On top of a robot's servo turns an ultrasonic sensor; this plate joins the two. Take the pan axis as origin, x forward, with the horn's top face as the base.

The servo horn is a 20 mm disc, 1.8 mm thick, with four 2.2 mm holes on a 15 mm circle, two of them at y = ±7.5. Its centre screw has a head 4 mm across and 1.6 mm high on the horn's top, and must be reachable from above with the plate fitted.

The sensor's circuit board is 45 mm wide and stands upright, its back at x = -7.5. Two support blocks hold it, with 8 x 3 mm tenons centred at (-6.7, ±13) and shoulders that reach back to x = -12.7. The head weighs 15 g and swings 90° to each side at 500°/s. Stay within 30 mm of the axis. 1,000 a year.

The loads are tiny, so the plate only has to place things well. Laser-cut 3 mm acrylic does that, and is thick enough to tap.

It is 45 mm wide, as the sensor is, and runs from x = -14.5, behind the blocks' shoulders, to x = 10, the horn's front edge. Its farthest corner is 26.4 mm from the axis.

A 4.4 mm hole in the middle lets the horn screw's head sit on the horn, below the plate's top, where a driver reaches it. Two M2 threads at y = ±7.5 take screws from below through the horn. These holes are drilled and tapped in a jig; 3 mm of sheet gives about seven turns.

The blocks' slots are 8.3 x 3.3 mm, 0.3 mm over the tenons each way, so they push in by hand and keep the sensor square.

The part in CadQuery (millimetres):

```python
"""Sensor carrier."""

import cadquery as cq

SHEET = 3  # extruded acrylic, ISO 7823-2: 2.85 to 3.15
CORNER_R = 1
TAB_PLAY = 0.3
TENON_L = 8
HORN_PCD = 15
CARRIER_L, CARRIER_BACK, CARRIER_FRONT = 45, -14.5, 10
M2 = 2
CARRIER_SCREWS, CARRIER_HOLE = [(0, side * HORN_PCD / 2) for side in (-1, 1)], 4.4
SENSOR_X = -7.5
SENSOR_T = 1.6
EYE_PITCH = 26
BLOCK_X = SENSOR_X + SENSOR_T / 2

carrier = (
    cq.Workplane("XY")
    .center((CARRIER_BACK + CARRIER_FRONT) / 2, 0)
    .rect(CARRIER_FRONT - CARRIER_BACK, CARRIER_L)
    .extrude(SHEET)
    .edges("|Z")
    .fillet(CORNER_R)
    .faces(">Z")
    .workplane(origin=(0, 0, 0))
    .circle(CARRIER_HOLE / 2)  # takes the head of the horn's screw
    .cutThruAll()
    .pushPoints(CARRIER_SCREWS)
    .hole(M2)  # tapped M2
    .center(BLOCK_X, 0)
    .rarray(1, EYE_PITCH, 1, 2)
    .rect(TENON_L + TAB_PLAY, SHEET + TAB_PLAY)
    .cutThruAll()
)

result = carrier
```
